This is the windscreen board of an open-cab wooden display truck, seen mostly from the front. Heights start at the two cab-side ledges it stands on, whose outer faces are 64 mm apart. In front of its foot is the bonnet's back, 9.5 mm high; the roof's flat underside, 98 mm wide, is 71.5 mm up. From 60.5 mm upward, the door heads stand 6.1 mm behind the bonnet's back, and nothing stands behind the foot. The screen needs a large open window, clear of the bonnet, and may take a 50 N knock anywhere. It will be painted and kept indoors. Yearly need: 500.

A 6 mm plywood board fits the 6.1 mm space, and as its foot is free behind, a thick sheet only leans a little. Plywood also keeps the narrow strips round the window from splitting.

The foot is 64 mm wide, flush with the cab. Above it the edges sweep out in 15 mm coves to 85 mm, which gives the front a broad face and stays under the roof.

The window is 65 x 39 mm with 5 mm corners, which suits a router. Its sill is 22.5 mm up, well above the bonnet. That leaves 10 mm at the sides and top. A knock in the middle of one side strip gives at most 50 x 39 / 4 = 488 Nmm, or 8 MPa.

CAD program (CadQuery, mm):

```python
"""Windscreen. Stands on the open ledges, against the bonnet. Nothing is behind its foot, so a thick sheet can't jam."""

import cadquery as cq

BOARD = 6
DECK_Z = 41
CHASSIS_W = 52  # as wide as the bonnet
BONNET_H = 40
SHOULDER_H = 9.5
EAVES_Z = 143
LEDGE_Z = DECK_Z + BONNET_H - SHOULDER_H
CAB_W = CHASSIS_W + 2 * BOARD
SCREEN_W = 85
COVE_H = 13.5
COVE_R = 15
WING_R = 4
WINDOW_W, WINDOW_H, WINDOW_R, WINDOW_Z = 65, 39, 5, 94

height = EAVES_Z - LEDGE_Z
screen = (
    cq.Workplane("XY")
    .moveTo(-CAB_W / 2, 0)
    .lineTo(CAB_W / 2, 0)
    .radiusArc((SCREEN_W / 2, COVE_H), COVE_R)
    .lineTo(SCREEN_W / 2, height)
    .lineTo(-SCREEN_W / 2, height)
    .lineTo(-SCREEN_W / 2, COVE_H)
    .radiusArc((-CAB_W / 2, 0), COVE_R)
    .close()
    .extrude(BOARD)
    .edges(
        cq.selectors.BoxSelector(
            (-SCREEN_W / 2 - 1, COVE_H - 1, 1),
            (SCREEN_W / 2 + 1, COVE_H + 1, BOARD - 1),
        )
    )
    .fillet(WING_R)
)
window = (
    cq.Workplane("XY", origin=(0, WINDOW_Z - LEDGE_Z, 0))
    .box(WINDOW_W, WINDOW_H, BOARD, centered=(True, False, False))
    .edges("|Z")
    .fillet(WINDOW_R)
)

result = screen.cut(window)
```
